Each of the three glass doors on a balance has a plastic handle outside and a plastic plate inside, pulled together by two screws. We need something between handle and glass that keeps hard plastic off the pane and takes up the spread in its thickness.

From the middle of the handle's front edge: the handle's face is 40 mm wide and 15 mm deep. Two pegs, 5 mm in diameter, stand 12 mm to either side and 9 mm back. They pass through 5.6 mm holes in the 3 mm glass, and when the screws are tight they hold the handle 1.35 mm off the pane. Fingers push the handle sideways with up to 3 N. It is wiped with 70% ethanol and should not soak it up. 12,000 a year.

The gap is 1.35 mm when the screws are tight, and it varies with the glass. A foam 2 mm thick is squeezed by a third there, so it still presses if the pane is a few tenths thinner, and it never loads the glass at a point. Closed cells keep ethanol out. Flat, even and cheap at 12,000 a year means die-cut from strip.

The outline is 38 x 13 mm with 1 mm corners. It stays 1 mm inside the handle's edge all round, so the squeezed foam doesn't bulge into view or catch a cloth.

Two 5.6 mm holes match those in the glass and slip over the 5 mm pegs without dragging. They also place the gasket, so it needs no adhesive. The side push goes through the pegs and through friction over the foam's whole face.

CAD program (build123d, mm):

```python
"""Handle gasket."""

from build123d import *

CUT = Mode.SUBTRACT
SIDES = (-1, 1)
handle_l = 40
handle_w = 15
peg_pitch = 24
peg_v = 9
peg_d = 5
gasket_t = 2


def outline(corners):
    """A sketch through corners (u, v) or (u, v, radius)."""
    with BuildSketch() as sketch:
        Polygon(*[c[:2] for c in corners], align=None)
        for u, v, r in (c for c in corners if len(c) > 2):
            fillet(sketch.vertices().sort_by_distance((u, v, 0))[0], r)
    return sketch.sketch


def mirrored(right):
    """The corners of an outline whose right half is given."""
    return right + [(-u, *rest) for u, *rest in reversed(right)]


def discs(spots, d):
    with BuildSketch() as sketch:
        with Locations(*spots):
            Circle(d / 2)
    return sketch.sketch


def prism(sketch, start, end, taper=0, mode=Mode.ADD, plane=Plane.XY):
    """Extrudes a sketch from one level of a plane to another, narrowing by the taper."""
    solids = [Solid.extrude(face, (0, 0, abs(end - start))) for face in sketch.faces()]
    if taper:
        solids = [s.draft([f for f in s.faces() if abs(f.normal_at().Z) < 0.5], Plane.XY, taper) for s in solids]
    solids = [plane.offset(start) * (s if end > start else s.mirror(Plane.XY)) for s in solids]
    return solids[0] if mode == Mode.PRIVATE else add(solids, mode=mode)


peg_hole = peg_d + 0.6
peg_spots = [(s * peg_pitch / 2, peg_v) for s in SIDES]
gasket_corners = mirrored([(handle_l / 2 - 1, 1, 1), (handle_l / 2 - 1, handle_w - 1, 1)])

with BuildPart() as gasket:
    prism(outline(gasket_corners), 0, gasket_t)
    prism(discs(peg_spots, peg_hole), 0, gasket_t, mode=CUT)

result = gasket.part
```
